A small air pump has a piston running through a lip seal and a plastic guide bush at the top of its cylinder block. A cover has to keep both in their bore. It is also where the block's sensing lead is attached.

Measured from the piston's axis, y to the rear:

- The piston is 4.6 mm across and must not touch the cover.
- The bore is 6 mm across; the bush fills it flush with the block's top and has a 4.64 mm bore.
- The seal is 0.1 mm higher than its room and pushes the bush up.
- The block's top is 6.9 mm wide, from y -4.2 to 19, with M1.6 threads at y 5.1 and 8.7. The block is black-anodised aluminium.
- One screw also clamps a ring lug 3.2 mm across, which must have electrical contact with the block.
- Piston drag on the bush: up to 13 N upward.
- 300 a year.

A flat plate does this, so I cut it by laser from 1 mm 304 sheet, tumble off the burrs and passivate it. Stainless steel stays conductive under the lug, where anodised aluminium would insulate. The block's own anodising still insulates it from the plate, so its two M1.6 threads must be masked when it is anodised. The screw then connects the lug to the block.

The hole is 5.2 mm across. Centred, it clears the piston by 0.3 mm all round and still covers the bush's rim by about 0.4 mm, which holds bush and seal down.

In front of the bore the block has only 1.2 mm of metal, so both screws sit behind it, and the plate reaches forward over the bush like a tongue. It is 6.6 mm wide, just inside the block's sides, and runs from y -4.2 to 13 with 1 mm corner radii. The screw holes are 1.8 mm. Their play of 0.1 mm a side lets the plate swing by 0.1 + 5.1 × 0.2 / 3.6 = 0.38 mm at the piston, which is more than the clearance there. So wrap a strip of 0.25 mm plastic film round the piston, inside the plate's hole, while the screws are tightened, and then pull it out.

The part in FreeCAD (millimetres):

```python
"""Seal cap."""

import FreeCAD as App
import Part
from FreeCAD import Vector

CLEARANCE = {1.6: 1.8, 2: 2.2, 2.5: 2.7, 3: 3.4, 4: 4.5, 5: 5.5, 6: 6.6}

CORE = 3.3
FRONT_Y = -4.2
PISTON_D = 4.6
CAP_SCREWS = (5.1, 8.7)
CAP_T = 1

cap = Part.makeBox(2 * CORE, 13 - FRONT_Y, CAP_T, Vector(-CORE, FRONT_Y, 0))
corners = [e for e in cap.Edges if e.BoundBox.ZLength > CAP_T / 2]
cap = cap.makeFillet(1, corners)

CAP_HOLES = [Part.makeCylinder(CLEARANCE[1.6] / 2, CAP_T, Vector(0, y, 0)) for y in CAP_SCREWS]
cap = cap.cut(Part.makeCylinder((PISTON_D + 0.6) / 2, CAP_T))
for hole in CAP_HOLES:
    cap = cap.cut(hole)

result = cap
Part.show(result)
```
